- Rigid shell that passes a leg robot's push to the patient's thigh.
- Datum: the thigh's axis at the cuff's mid-height.
- Inside it lies a soft strap, glued in: 156 mm outside diameter, 70 mm high, closing at the front.
- Behind it, a clamp with a foot 46 mm high and 32 wide holds the shell by two M6 screws, 31 mm apart in height. The clamp can be set fore and aft, so its distance is free.
- Push or pull: about 250 N in normal walking, up to 1.4 kN in a spasm.
- The other leg passes close by: stay within 85 mm of the axis sideways.
- The leg must go in from the front.
- Skin contact at the edges, disinfectant, sweat.
- One a leg, 120 a year.

A curved shell with a thick mounting pad would need a mould, which 120 a year don't pay for. I have it printed in PA12 powder, which is tough and needs no supports.

The shell is a half ring of 78 mm inside radius. Its outside is an arc of 84 mm radius about a point 11 mm behind the thigh's axis, so the wall grows from 5 mm at the sides to 17 mm at the back. At 84 mm it stays inside the sideways limit. It wraps about 197 degrees, just past the thigh's middle, so it guides the leg sideways yet leaves the front open. It's 60 mm high, and the 70 mm strap stands 5 mm over each edge, so skin meets cloth. The corners have 15 mm radii.

When the leg pulls forward, each side of the shell carries half of 1.4 kN through 60 × 5 mm, about 2.3 MPa. Beside the pad, though, the shell runs across the pull: 700 N on a lever of 65 mm bends it with 46 Nm. In an even 3 mm wall that would make about 500 MPa, and PA12 breaks near 48 MPa. Even the 250 N of normal walking would make about 90 MPa.

So the wall is thickest at the back, where the lever is longest. There 700 N on 80 mm makes 56 Nm, and on 17 mm of wall and the 46 mm of height that the two screw holes leave, that's about 25 MPa.

At the back a pad, 28 × 48 mm, thickens the wall to 18 mm. It stands 1 mm out of the round, gives the clamp a flat seat and holds two 10 mm brass inserts for the M6 screws, since printed threads would wear.

CAD program (CadQuery, mm):

```python
"""Thigh cuff."""

import cadquery as cq

CLAMP_W = 46
CLAMP_SCREWS = (-15.5, 15.5)
CUFFS = {"Thigh": 78, "Calf": 60, "Ankle": 48}
CUFF_H = 60
CUFF_PAD = 18
CUFF_OUTSIDE = (6, 11)  # its radius over the inside's, and how far its centre lies behind the thigh's axis

radius = CUFFS["Thigh"]

# the wall grows toward the back, where the pull bends it most
wall = (
    cq.Workplane("XY")
    .center(CUFF_OUTSIDE[1], 0)
    .circle(radius + CUFF_OUTSIDE[0])
    .extrude(CUFF_H / 2, both=True)
)
side = (
    cq.Workplane("XY", origin=(-0.15 * radius, 0, 0))
    .box(2.15 * radius, 4 * radius, CUFF_H, centered=(False, True, True))
    .edges("|Y")
    .fillet(15)
)
clamp_pad = (
    cq.Workplane("XY")
    .box(radius + CUFF_PAD, 28, CLAMP_W + 2, centered=(False, True, True))
    .edges("|X")
    .fillet(6)
)
inside = cq.Workplane("XY").circle(radius).extrude(CUFF_H / 2, both=True)
screws = (
    cq.Workplane("YZ")
    .pushPoints([(0, z) for z in CLAMP_SCREWS])
    .circle(7 / 2)
    .extrude(2 * radius)
)

result = wall.intersect(side).union(clamp_pad).cut(inside).cut(screws)
```
